- Role: the rear neck of a pipe scanner. A centring slide runs on its outside, cables pass inside, and the crawler's push goes through it.
- Datum: the front end face.
- Front: it sits 5 mm deep in a 75 mm recess, held by five M4 screws on a 32.5 mm radius, one of them at the bottom. They come from the dry inside.
- Rear: a cap with the same recess and screw circle, but with one screw at the top, its recess floor 133 mm from the datum. Its screws come from outside, with bonded sealing washers under their heads.
- Slide: two lined bushes of 75 mm bore work between 5 and 115 mm.
- Slide's stop: an M5 screw with an 8 mm bush under its head, from below, 48 mm from the datum, seated 37 mm from the axis.
- Inside: a plug 15 mm across with its lead.
- Load: 330 N, 114 mm off the axis.
- The outside is wet and gritty; the inside must stay dry.
- 10 a year.

The slide's bushes need a smooth surface that won't rust, so I turn the neck from stainless 316 tube. It is 133 mm long and 74.88 mm across, 0.12 mm under the bushes' bore.

An O-ring groove 2.4 mm from each end seals in the recesses. All threads are blind, so the stop's screw opens no way for water. The cap's screws could: their holes in the cap come out inside the O-ring, at the tube's end face, so the washers under their heads must seal them.

The bore is 55 mm, which leaves room for the threads. Between them it is relieved to 68 mm, from 14 to 38 and from 58 to 119 mm, to save weight. The full wall left between the two reliefs takes the stop screw: its thread and core hole end 29.2 mm from the axis, 1.7 mm short of the bore. The core hole needs a flat bottom: an ordinary drill's point would go 1.3 mm deeper and leave only 0.4 mm. A shallow 10 mm spot gives the stop's bush a flat seat.

The offset push bends the tube with 330 × 114 = 37,600 N mm. In the 3.4 mm wall of the reliefs that makes 3 MPa.

The model, in build123d:

```python
"""Tail tube. The rear slide runs on it.

The front end face lies on z = 0, z runs to the rear, and x is up. NOSE_ROOT, STOP_AT and HITCH_AT count from the middle of the scanner's body.
"""

import math
from build123d import *

PITCH = {3: 0.5, 4: 0.7, 5: 0.8, 6: 1.0, 8: 1.25, 12: 1.0, 14: 1.0}
LEAD = 0.5  # lead-in chamfer
SLIDE_PLAY = 0.12  # on the diameter; half of it is lost when the slide's pieces are pressed together
GLAND_W = 2
GLAND_DEPTH = 1.15
NOSE_D = 75
NOSE_ROOT = 157
NOSE_SCREW_R, GLAND_AT = 32.5, 2.4
LEGS = 5
STOP_AT = 205
STOP_SEAT_R = 37
STOP_SEAT_D = 10
STOP_THREAD_L = 6.2
HITCH_AT = 285
TAIL_BORE, TAIL_RELIEF, TAIL_RELIEFS = 55, 68, ((14, 38), (58, 119))
TAIL_PILOT = 5
TAIL_L = HITCH_AT + TAIL_PILOT - NOSE_ROOT
UNDER_TOP = (Align.CENTER, Align.CENTER, Align.MAX)
LEG_ANGLES = [360 / LEGS * k for k in range(LEGS)]


def half_section(*corners):
    """The half section of a turned piece about Z, from corners (diameter, z) or (diameter, z, chamfer)."""
    points, spots = [], [Vector(c[0] / 2, c[1]) for c in corners]
    for k, (corner, spot) in enumerate(zip(corners, spots)):
        sides = (spots[k - 1], spots[(k + 1) % len(spots)])
        points += [spot + (side - spot).normalized() * corner[2] for side in sides] if len(corner) > 2 else [spot]
    return Plane.XZ * Face(Wire.make_polygon(points))


def facing(point, way):
    """A place at the point, with its z along the way."""
    return Plane(point, z_dir=way).location


def polar(radius, angles, z=0):
    return [(radius * math.cos(math.radians(a)), radius * math.sin(math.radians(a)), z) for a in angles]


def drilled(d, depth):
    """A hole down from each current place."""
    Cylinder(d / 2, depth, align=UNDER_TOP, mode=Mode.SUBTRACT)


def tapped(size, depth):
    """A blind thread down from each current place, with its core hole two pitches deeper."""
    drilled(size, depth)
    drilled(size - PITCH[size], depth + 2 * PITCH[size])


def gland(z, bore=NOSE_D, play=SLIDE_PLAY):
    """The corners of an O-ring's groove in a shaft that stands in that bore."""
    outside, floor = bore - play, bore - 2 * GLAND_DEPTH
    return [(outside, z - GLAND_W / 2), (floor, z - GLAND_W / 2), (floor, z + GLAND_W / 2), (outside, z + GLAND_W / 2)]


def nose_holes():
    """Five blind threads in the front end, and the seat and thread of the slide's stop, which is blind to keep the water out."""
    with Locations([facing(spot, (0, 0, -1)) for spot in polar(NOSE_SCREW_R, [a + 180 for a in LEG_ANGLES])]):
        tapped(4, 9)
    with Locations(facing((-NOSE_D / 2, 0, STOP_AT - NOSE_ROOT), (-1, 0, 0))):
        drilled(STOP_SEAT_D, NOSE_D / 2 - STOP_SEAT_R)
        tapped(5, NOSE_D / 2 - STOP_SEAT_R + STOP_THREAD_L)


outside = NOSE_D - SLIDE_PLAY
reliefs = [corner for start, end in TAIL_RELIEFS[::-1] for corner in ((TAIL_BORE, end), (TAIL_RELIEF, end), (TAIL_RELIEF, start), (TAIL_BORE, start))]
with BuildPart() as tail:
    revolve(half_section((TAIL_BORE, 0, LEAD), (outside, 0, LEAD), *gland(GLAND_AT), *gland(TAIL_L - GLAND_AT), (outside, TAIL_L, LEAD),
                         (TAIL_BORE, TAIL_L, LEAD), *reliefs), Axis.Z)
    nose_holes()
    with Locations(polar(NOSE_SCREW_R, LEG_ANGLES, TAIL_L)):
        tapped(4, 10)

result = tail.part
```
